Design the left half of a gripper that closes under a hanging tomato. A mirrored right half meets it on the hand's middle plane. Datum is the left pivot, at the underside of its gear; x is forward, y left, z up.

The middle plane is at y = −15.1. The fruit's centre comes to x = 48 on that plane, and the gripper's upper edge should be at z = 23. Fruit up to 50 mm must lie inside; larger fruit may rest on the edge.

The gear reaches 16 mm from the pivot. Its underside has two M3 threads at x = ±7, and two screw heads, 5.7 mm across, that stand out at y = ±7. The right half's gear has the same threads, but instead of the two heads a single screw on a 7 mm washer stands out 2.35 mm at its pivot. The jaw swings 35 degrees outward. It closes with 4 N, and the fruit weighs up to 2 N. When the halves part, no fruit may stay lying in one of them. Five a year.

Each jaw is a quarter of a hollow sphere on an arm. The cup is 58 mm outside with a 2 mm wall, so it is 54 mm inside and takes the 50 mm fruit with play. Its back comes no nearer than 19 mm ahead of the pivot, clear of the gear. The cut face stops 0.3 mm short of the middle plane, so the two halves don't jam.

A slot 24 mm long and 12 mm wide, shared by both halves, opens the bottom. Without it a small fruit could stay cradled in one half.

The arm is a 3 mm plate under the gear, with an 8 mm wide rib that rises into the cup. Two 3.4 mm holes take the screws into the gear. A slot across the arm makes room for the protruding heads, so the plate lies flat. It runs on through the middle, 7.6 mm wide, so that the mirrored half clears the washer at its pivot.

Cup, rib and arm are one PA12 print, light and without sharp metal edges near the fruit.

The model, in FreeCAD:

```python
"""Left jaw."""

import math

import FreeCAD as App
import Part
from FreeCAD import Vector

M3 = 3
CLEAR = {M3: 3.4}
STANDARD = {"top": 16.6, "pcd": 14}
HAND_X = 17
HAND_Z = 15
HAND_H = 55
GEAR_M = 1
GEAR_TEETH = 30
GEAR_T = 5
GEAR_Y = GEAR_M * GEAR_TEETH / 2 + 0.1  # the centres stand 0.2 wide, for the play of horn and bush
CUP_X = 65
CUP_Z = -11
CUP_D = 58
CUP_WALL = 2
CUP_GAP = 0.6
JAW_T = 3
CUP_SLOT = (24, 12)  # in the cup's bottom: no fruit can lie in one half alone
JAW_Z = HAND_Z - HAND_H / 2 - STANDARD["top"] - GEAR_T


def polar(r, angle):
    return r * math.cos(math.radians(angle)), r * math.sin(math.radians(angle))


def circle_of(pcd, count=4, start=45):
    return [polar(pcd / 2, start + 360 * k / count) for k in range(count)]


def drilled(shape, d, depth, places):
    return shape.cut([Part.makeCylinder(d / 2, depth, Vector(x, y, -depth)) for x, y in places])


def prism(points, direction):
    return Part.Face(Part.makePolygon(points + points[:1])).extrude(direction)


def slot(pitch, width, depth):
    """A slot along x, from z = 0 down; pitch is between the centres of its ends."""
    x, r = pitch / 2, width / 2
    wire = Part.Wire([
        Part.LineSegment(Vector(-x, -r, 0), Vector(x, -r, 0)).toShape(),
        Part.Arc(Vector(x, -r, 0), Vector(x + r, 0, 0), Vector(x, r, 0)).toShape(),
        Part.LineSegment(Vector(x, r, 0), Vector(-x, r, 0)).toShape(),
        Part.Arc(Vector(-x, r, 0), Vector(-x - r, 0, 0), Vector(-x, -r, 0)).toShape(),
    ])
    return Part.Face(wire).extrude(Vector(0, 0, -depth))


def make_left_jaw():
    """Half of the cup on its arm; the origin is on the jaw's pivot, under the gear."""
    centre = Vector(CUP_X - HAND_X, -GEAR_Y, CUP_Z - JAW_Z)
    half = Part.makeBox(2 * CUP_D, CUP_D, CUP_D, centre + Vector(-CUP_D, CUP_GAP / 2, -CUP_D))
    cup = Part.makeSphere(CUP_D / 2, centre).common(half)

    disc = Part.makeCylinder(13, JAW_T, Vector(0, 0, -JAW_T))
    arm = prism(
        [Vector(0, -11, 0), Vector(30, -11, 0), Vector(30, -2, 0), Vector(3, 12, 0)],
        Vector(0, 0, -JAW_T),
    )
    # the rib that carries the cup
    rib = prism(
        [Vector(x, -3, z) for x, z in ((17.5, 0), (17.5, -JAW_T), (30, -JAW_T), (40, 4), (28, 14))],
        Vector(0, -8, 0),
    )
    plate = disc.fuse(arm).removeSplitter()
    jaw = cup.multiFuse([plate, rib]).removeSplitter()

    jaw = jaw.cut(Part.makeSphere(CUP_D / 2 - CUP_WALL, centre))
    length, width = CUP_SLOT
    jaw = jaw.cut(slot(length - width, width, CUP_D).translated(centre))
    # room for the screw heads on the gear
    jaw = jaw.cut(slot(STANDARD["pcd"], 7.6, JAW_T).rotated(Vector(0, 0, 0), Vector(0, 0, 1), 90))
    jaw = drilled(jaw, CLEAR[M3], JAW_T, circle_of(STANDARD["pcd"], 2, 0))
    return jaw.removeSplitter()


result = make_left_jaw()
Part.show(result)
```
